The case of a rover's rear differential takes up to 0.9 N m from a 12-tooth pinion (module 1, 20 degrees, shift +0.3, axis 27 mm away) at 3.5:1 and drives two 6.35 mm half shafts through bought bevel gears. Along the axle, from the bevels' common centre, the pinion covers -10 to -1.7 mm, the side gears' backs stand at ±7.5 mm and the two spider gears' backs at 9.6 mm radius on a 3 x 32 mm cross pin; a flanged bush of 10.3 mm bore carries the left end, its flange face at -18.7 mm and its outer end at -24.2 mm. A separate cap closes the right side and carries that end; its skirt, 33.2 mm in bore, reaches over the case to -1.5 mm, and two 2.2 x 9.5 mm tapping screws hold it through 2.4 mm of cap. Three cases are needed a year.

The ratio asks for a 42-tooth ring gear, and a shift of -0.3 keeps the 27 mm centres standard. I print the ring, case and left journal together in tough resin, so no joint has to pass the torque from gear to case. The stall load on the teeth is 0.9 / 0.021 = 43 N over a 7.4 mm face.

The case is 33 mm across, with a pocket open to the right through which all the bevels go in. Its floor is 0.2 mm behind the side gear, and two flats back the spider gears. The cross pin is a press fit, 0.03 mm tight. A resin print scatters by about 0.1 mm, too much for that fit, so the hole is printed at 2.8 mm and reamed to 2.97 mm through both walls after curing. The pin bears on about 6 mm of wall at each end, so the stall torque adds only 2 MPa. The fit itself strains the resin by 0.03 / 3 = 1%, which at a modulus of 2000 MPa and a Poisson's ratio of 0.4 puts 2000 x 0.01 / 1.4 = 14 MPa round the hole. A tough resin of some 45 MPa bears that; its grip fades as it creeps, but the cap's skirt keeps the pin in.

A 14 mm neck runs against the bush's flange with 0.2 mm of play, and a 10 mm journal continues into the bush. Two pilot holes, 13.4 mm from the axis, take the cap's screws.

The model, in FreeCAD:

```python
"""Differential case."""

import FreeCAD as App
import Part
from FreeCAD import Vector
from math import acos, cos, pi, radians, sin, tan

LEAD_IN = 0.3
PLAY = 0.2  # between printed faces that run
PRESSURE_ANGLE, BACKLASH, GEAR_SHIFT = 20, 0.16, 0.3
SHAFT_D = 6.35
SMALL_PILOT = 1.7
DOWEL_D = 3
DOWEL_GRIP = 0.03
REAMING = 0.17  # left in the cross pin's hole, which is reamed to 2.97 after curing
FINAL_MODULE = 1
RING_TEETH = 42
STAGE_Z = (-19.8, -14.6, -9.4)
FINAL_FACE = 7.4
BOX_LEFT = -20.2
CASE_D = 33
CASE_INSIDE = 21
SIDE_BACK = 7.5
SPIDER_BACK = 9.6
JOURNAL_D = 10
JOURNAL_DEEP = 4
CASE_SCREW_R = 13.4
BUSH_FLANGE = 1.5


def rod(d, z0, z1, x=0, y=0):
    """A round boss or hole along Z."""
    return Part.makeCylinder(d / 2, z1 - z0, Vector(x, y, z0))


def block(length, width, z0, z1):
    """A box centred on Z."""
    return Part.makeBox(length, width, z1 - z0, Vector(-length / 2, -width / 2, z0))


def bore(d, length):
    """A through hole along X, centred on the origin, with a lead-in at both ends."""
    r, over = d / 2, LEAD_IN / 2  # the tools run out past the round surface by over
    tools = [Part.makeCylinder(r, length + 2 * over, Vector(-length / 2 - over, 0, 0), Vector(1, 0, 0))]
    for side in (-1, 1):
        start = Vector(side * (length / 2 + over), 0, 0)
        tools.append(Part.makeCone(r + LEAD_IN + over, r, LEAD_IN + over, start, Vector(-side, 0, 0)))
    return tools


def half_tooth(teeth, module, shift, rise):
    """Half the angle that an involute tooth fills at rise above its pitch circle."""
    pressure, pitch_r = radians(PRESSURE_ANGLE), teeth * module / 2
    there = acos(min(1, pitch_r * cos(pressure) / (pitch_r + rise)))
    thick = pi / 2 + 2 * shift * tan(pressure) - BACKLASH / 2 / module
    return thick / teeth + tan(pressure) - pressure - tan(there) + there


def polar(r, a):
    return Vector(r * cos(a), r * sin(a), 0)


def toothed(teeth, flank):
    """A gear's outline from four (radius, half angle) points of its flank, root first."""
    step = 2 * pi / teeth
    root_r, root_a = flank[0]
    curves = []
    for i in range(teeth):
        turn = i * step
        upper = [polar(r, turn + a) for r, a in flank]
        lower = [polar(r, turn - a) for r, a in flank]
        curves += [
            Part.LineSegment(lower[0], lower[1]),
            Part.Arc(lower[1], lower[2], lower[3]),
            Part.LineSegment(lower[3], upper[3]),
            Part.Arc(upper[3], upper[2], upper[1]),
            Part.LineSegment(upper[1], upper[0]),
            Part.Arc(upper[0], polar(root_r, turn + step / 2), polar(root_r, turn + step - root_a)),
        ]
    return Part.Face(Part.Wire([curve.toShape() for curve in curves]))


def flank_rises(teeth, module, shift, addendum):
    root, tip = (shift - 1.25) * module, (shift + addendum) * module
    base = max(root + 0.2 * module, teeth * module / 2 * (cos(radians(PRESSURE_ANGLE)) - 1))
    return root, base, (base + tip) / 2, tip


def spur(teeth, module, shift=0, addendum=1):
    rises = flank_rises(teeth, module, shift, addendum)
    return toothed(teeth, [(teeth * module / 2 + r, half_tooth(teeth, module, shift, r)) for r in rises])


CASE_SCREWS = [(0, s * CASE_SCREW_R) for s in (-1, 1)]
CASE_FACE = SIDE_BACK + PLAY

gear = spur(RING_TEETH, FINAL_MODULE, -GEAR_SHIFT).extrude(Vector(0, 0, FINAL_FACE))
gear.translate(Vector(0, 0, STAGE_Z[2]))
part = gear.multiFuse([
    rod(CASE_D, STAGE_Z[2], CASE_FACE),
    rod(JOURNAL_D + 4, BOX_LEFT + BUSH_FLANGE + PLAY, STAGE_Z[2]),
    rod(JOURNAL_D, BOX_LEFT - JOURNAL_DEEP, STAGE_Z[2]),
]).removeSplitter()

inside = rod(CASE_INSIDE, -CASE_FACE, CASE_FACE)
inside = inside.fuse(block(2 * SPIDER_BACK, 13, -CASE_FACE, CASE_FACE))
inside = inside.common(block(2 * (SPIDER_BACK + PLAY), CASE_D, -CASE_FACE, CASE_FACE)).removeSplitter()
part = part.cut(inside)
part = part.cut(rod(SHAFT_D + PLAY, BOX_LEFT - JOURNAL_DEEP - 1, CASE_FACE + 1))
for tool in bore(DOWEL_D - DOWEL_GRIP - REAMING, CASE_D):
    part = part.cut(tool)
for x, y in CASE_SCREWS:
    part = part.cut(rod(SMALL_PILOT, CASE_FACE - 9, CASE_FACE, x, y))

result = part.removeSplitter()
Part.show(result)
```
